Two upright walls carry the drive unit of a driverless stacker, and 120 of them are needed a year. From the outer front face of the vehicle and the floor, each wall has the front skirt's inside at 8 mm, a cross bulkhead at 795 mm, and the deck's underside at 562 mm height; the skirt ends at 115 mm. On its inboard side a ledge, 24 mm thick with its underside at 400 mm, runs from 26 to 460 mm. Outboard, a scanner shelf meets it from 470 to 590 mm, at 227 mm height. The drive wheel, 260 mm back, pushes up through the ledge with up to 6 kN a wall in braking, which also pulls with 2.6 kN a wall at the floor. One of the walls is crossed at 620 mm by a 16 mm hose, 200 mm high, and by a 6 mm leak-oil tube, 217 mm high, and holds an earthing strap by an M8 screw at 330 mm, 140 mm high.

The wall is a beam between skirt and bulkhead, and the room allows it the full 447 mm of height. That makes 8 mm of S355 ample. The wheel's push bends it with 6 kN x 252 x 535 / 787 mm = 1.0 kN·m. Even with the whole braking moment added, 2.6 kN x 0.4 m, the stress is 2.1 kN·m / 266,000 mm³ = 8 MPa. The thickness serves the ledge's weld and the strap's M8 thread.

It is a plain laser-cut rectangle, 787 x 447 mm, with no folds: skirt, bulkhead, deck, ledge and shelf meet it square and are welded to it. The hose and the leak-oil tube share a 60 mm hole, which leaves room for a grommet and begins where the scanner shelf ends. Two more openings, of 70 and 90 mm, lie above. Both walls are cut alike, so either fits either side.

The part in build123d (millimetres):

```python
"""Web."""

from build123d import *

PLATE = 8
DECK_TOP = 570
SKIRT_BOTTOM = 115
DECK_UNDER = DECK_TOP - PLATE
POST_D = 80
FRAME_Y = 715
BULKHEAD_Y = FRAME_Y + POST_D
WEB_HOLES = [(620, 200, 60), (110, 480, 70), (620, 470, 90)]
STRAP_AT = (330, 140)
CUT = Mode.SUBTRACT


def outline(*corners):
    """A polygon; a third number rounds that corner."""
    with BuildSketch() as sketch:
        Polygon(*[c[:2] for c in corners], align=None)
        for c in corners:
            if len(c) > 2:
                fillet(sketch.vertices().sort_by_distance((c[0], c[1], 0))[0], c[2])
    return sketch.sketch


def holes(points, d):
    """Round holes in the sketch that is being drawn."""
    with Locations(*points):
        Circle(d / 2, mode=CUT)


def ways(cutouts):
    """Cable ways (u, v, diameter) in the sketch that is being drawn."""
    for u, v, d in cutouts:
        holes([(u, v)], d)


with BuildPart() as web:
    with BuildSketch(Plane.YZ):
        add(outline((PLATE, SKIRT_BOTTOM), (BULKHEAD_Y, SKIRT_BOTTOM), (BULKHEAD_Y, DECK_UNDER), (PLATE, DECK_UNDER)))
        ways(WEB_HOLES)
        holes([STRAP_AT], 8)
    extrude(amount=PLATE / 2, both=True)

result = web.part
```
